This is the right side of a tracked mower's welded hull, reaching from the rear plate's front face (y = 0) to the next wall plate at y = 691 mm, with its inner face against the floor and deck and its foot on cross tubes whose tops are 160 mm above the ground. A track gearbox bolts to the inner face at y = 98, 248 mm up, with a 70 mm nose and four M10 screws on a 90 mm square; its sprocket runs 129 mm outboard of that face and pulls with up to 1.63 kN. At 383 mm above the ground the wall must also seat a cage foot (M10 at y = 311, 30 mm outboard of the inner face) and brackets (M8 at y = 28, 121, 201 and 453, 37 mm outboard); 200 are needed a year.

One sheet can be both the gearbox's mounting face and the shelf for the cage and brackets. I cut it by laser from 4 mm S235 and fold it once, which needs no tooling at 200 a year.

The upright runs from 160 to 383 mm above the ground, and its lower edge rises 8 mm towards the rear end. The top turns outward into a flange that ends 54 mm from the inner face. That leaves 17 mm of metal outside the M8 centres and 24 mm outside the M10.

The gearbox's nose passes a 72 mm hole, with four 11 mm holes round it. The sprocket's pull tips the gearbox by 1.63 kN × 129 mm = 210 N m. Shared by two bolts 90 mm from the other pair, that is 1.2 kN each, which is little for M10. Four further 9 mm holes are spare.

CAD program (FreeCAD, mm):

```python
"""Side wall right.

x runs outboard from the machine's middle, with the wall's inner face at 267, and z runs up from the ground.
y runs forward from the rear plate's rear face, so each y here is 4 more than the brief's.
"""

import math
import FreeCAD as App
import Part
from FreeCAD import Vector

X = Vector(1, 0, 0)
Z = Vector(0, 0, 1)
CLEAR = {8: 9, 10: 11}  # clearance holes
SPROCKET = (102, 248)
WALL_X = 271
WALL_T = 4
WALL_Z = 160
INNER_X = WALL_X - WALL_T
SEAM_Y = 695
FLANGE_X, FLANGE_Z, REAR_T = 321, 383, 4
FLOOR_Z = 168
WELL_Z = 128
SPARE_HOLES = [(393, 295), (437, 295), (400, 352), (445, 352)]
GEARBOX_BOLTS = [(SPROCKET[0] + a, SPROCKET[1] + b) for a in (-45, 45) for b in (-45, 45)]
CAGE_X = 297
CAGE_Y = 315
RAIL_Y = (32, 457)
RAIL_BOLT_X = 304
STAND_BOLTS = (125, 205)


def folded(y, low):
    """Section of the folded sheet at y, with an inside bend radius of one thickness."""
    bend_x, bend_z = INNER_X + 2 * WALL_T, FLANGE_Z - 2 * WALL_T

    def bend(r):
        start = Vector(bend_x, y, bend_z + r)
        middle = Vector(bend_x - r * math.sqrt(0.5), y, bend_z + r * math.sqrt(0.5))
        end = Vector(bend_x - r, y, bend_z)
        return start, middle, end

    outer, inner = bend(2 * WALL_T), bend(WALL_T)
    flange_top = Vector(FLANGE_X, y, FLANGE_Z)
    flange_under = Vector(FLANGE_X, y, FLANGE_Z - WALL_T)
    foot_in = Vector(INNER_X, y, low)
    foot_out = Vector(WALL_X, y, low)
    edges = [
        Part.LineSegment(flange_top, outer[0]),
        Part.Arc(*outer),
        Part.LineSegment(outer[2], foot_in),
        Part.LineSegment(foot_in, foot_out),
        Part.LineSegment(foot_out, inner[2]),
        Part.Arc(*inner[::-1]),
        Part.LineSegment(inner[0], flange_under),
        Part.LineSegment(flange_under, flange_top),
    ]
    return Part.Face(Part.Wire([e.toShape() for e in edges]))


def drill(d, starts, way, depth):
    return [Part.makeCylinder(d / 2, depth, Vector(*p), way) for p in starts]


def wall(y0, y1):
    low = WELL_Z
    sheet = folded(y0, low).extrude(Vector(0, y1 - y0, 0))

    points = [(0, low), (0, FLOOR_Z), (REAR_T, FLOOR_Z), (45, WALL_Z), (850, WALL_Z), (880, low), (0, low)]
    below = Part.Face(Part.makePolygon([Vector(INNER_X, y, z) for y, z in points]))
    cuts = [below.extrude(X * WALL_T)]

    cuts += drill(2 * 36, [(INNER_X, *SPROCKET)], X, WALL_T)  # the gearbox's nose
    cuts += drill(CLEAR[10], [(INNER_X, y, z) for y, z in GEARBOX_BOLTS], X, WALL_T)
    cuts += drill(CLEAR[8], [(INNER_X, y, z) for y, z in SPARE_HOLES], X, WALL_T)
    cuts += drill(CLEAR[10], [(CAGE_X, CAGE_Y, FLANGE_Z)], -Z, WALL_T)
    cuts += drill(CLEAR[8], [(RAIL_BOLT_X, y, FLANGE_Z) for y in RAIL_Y + STAND_BOLTS], -Z, WALL_T)
    return sheet.cut(cuts).removeSplitter()


result = wall(REAR_T, SEAM_Y)
Part.show(result)
```
